Above the two doors of a tensile tester's cabinet, a lintel joins the front posts. It carries the doors' upper pivots and the front edge of a sheet that guards the drive belts.

Datum: the middle of the frame's front face, at the height of the guard's upper side. x runs sideways, y back, z up.

- Posts: inner faces at x = ±331.9 mm, 38.1 mm deep.
- Guard: lies flat against the lintel from y = 23 mm, with M4 screws from below at x = ±200, y = 30 mm. With its hatch it weighs 3 kg, half of it borne here.
- Doors: M5 pivot screws from below at x = ±308.9, y = 10 mm. The doors' tops are at z = -3 mm. Each door's 1.4 kg pulls its upper pivot sideways with 6 N.
- Console: its lip rests on the lintel at z = 44.45 mm.
- Once the frame is joined, the ends are closed.
- Yearly need: 150.

The loads are small, 15 N from the guard and 6 N from each door, so the neighbours set the section: 38.1 mm deep like the posts, and 44.45 mm high to fill the space between guard and console lip. Tube with a 2 mm wall does this. It is S235, sawn to 663.8 mm, welded between the posts and powder coated with the frame.

All threads are needed in the lower wall, and nobody can hold a nut inside a closed tube. I therefore drill for blind rivet nuts:

- **Guard:** two 6 mm holes, countersunk to 7.2 mm. The nuts' heads sink in, and the sheet lies flat on the tube.
- **Door pivots:** two 7 mm holes for M5 nuts with flat heads. These heads stand 1 mm proud, which the 3 mm gap over the doors allows, so no countersink is needed.

The pivot holes are 23 mm from the tube's ends.

CAD program (CadQuery, mm):

```python
"""Front lintel. The brief's datum lies at (0, -210, 435.55) here; the axes point the same way."""

import cadquery as cq

TUBE, TUBE_WALL, TUBE_R, TOP_RAIL = 38.1, 2, 3, 44.45
CAB_X, CAB_FRONT, CAB_TOP = 370, -210, 480
FRONT_Y = CAB_FRONT + TUBE / 2
OPEN_X = CAB_X - TUBE
LINTEL = CAB_TOP - TOP_RAIL
DOOR_GAP = 3
DOOR_T = 20
HINGE_IN = 20
HINGE_X = OPEN_X - DOOR_GAP - HINGE_IN
HINGE_Y = CAB_FRONT + DOOR_T / 2
SHELF_FRONT = -187
RIVET_D = 7
FLUSH_D = 6
FLUSH_RIM = 7.2

SHELF_HOLES = [(x, SHELF_FRONT + 7) for x in (-200, 200)]
HINGES = [(x, HINGE_Y) for x in (-HINGE_X, HINGE_X)]


def bar(w, h, r):
    return (
        cq.Workplane("XY", origin=(0, FRONT_Y, LINTEL + TOP_RAIL / 2))
        .box(2 * OPEN_X, w, h)
        .edges("|X")
        .fillet(r)
    )


bore = bar(TUBE - 2 * TUBE_WALL, TOP_RAIL - 2 * TUBE_WALL, TUBE_R - TUBE_WALL)

# The underside faces down, with its local x along the global y
underside = cq.Workplane("YX", origin=(0, 0, LINTEL))

result = (
    bar(TUBE, TOP_RAIL, TUBE_R)
    .cut(bore)
    .copyWorkplane(underside)
    .pushPoints([(y, x) for x, y in SHELF_HOLES])
    .cskHole(FLUSH_D, FLUSH_RIM, 90, depth=TUBE_WALL)
    .copyWorkplane(underside)
    .pushPoints([(y, x) for x, y in HINGES])
    .hole(RIVET_D, depth=TUBE_WALL)
)
```
